- Passes a coil spring's force to the end face of a turning zinc sleeve in a small lock, and keeps the sleeve pressed home.
- Datum: the sleeve's axis and its end face at rest.
- The face reaches from radius 1.8 to 4.1 mm. A keyway 2 mm wide cuts into it, out to radius 3.3 mm, and sweeps past as the sleeve turns.
- The spring's axis lies 3.55 mm from the sleeve's. It is 3.4 mm outside and 2.6 mm inside, and its fixed seat lies 7.1 mm from the face.
- The force is 2.7 N at rest and 5.8 N when the sleeve is pushed 1.9 mm toward the seat. The spring is then not to be coil-bound at 2.8 mm.
- A guide of 3.6 mm bore, open toward the sleeve's axis, runs along the spring's axis next to the sleeve. A rod of 1.7 mm radius runs on the sleeve's axis.
- Light grease, no seals.
- 200,000 a year, fitted by hand together with the spring.

The sleeve turns against this piece every time its dial is set, so it is of acetal, which slides on zinc with little friction.

A disc 3.4 mm across covers the spring's end, runs in the 3.6 mm guide and, when centred there, is 0.15 mm clear of the central rod. The guide's open side lets it drift over and touch the rod, which does no harm: acetal slides easily on that too. It is wider than the 2 mm keyway, so it bridges the gap and cannot drop in. At 1.5 mm thick it leaves the spring 3.7 mm when the sleeve is pushed back, well over its 2.8 mm solid length.

A spigot 2.2 mm across and 2.4 mm long stands in the coil, so the two can be squeezed and dropped in as one. It stops 1.3 mm short of the seat at full travel. The piece is moulded along its axis and gated on the spigot's tip, where a stub touches nothing.

CAD program (CadQuery, mm):

```python
"""Clutch pusher. Its origin lies on the face that pushes, on the spring's axis, 3.55 mm from the sleeve's; +Z points to the sleeve."""

import cadquery as cq

DRAFT = 1
PUSHER_D = 3.4
PUSHER_T = 1.5
SPIGOT_D, SPIGOT_L = 2.2, 2.4  # stands in the coil spring

d = PUSHER_D
thickness = PUSHER_T

result = (
    cq.Workplane("XY")
    .circle(d / 2)
    .extrude(-thickness)
    .faces("<Z")
    .workplane()
    .circle(SPIGOT_D / 2)
    .extrude(SPIGOT_L, taper=2 * DRAFT)
)
```
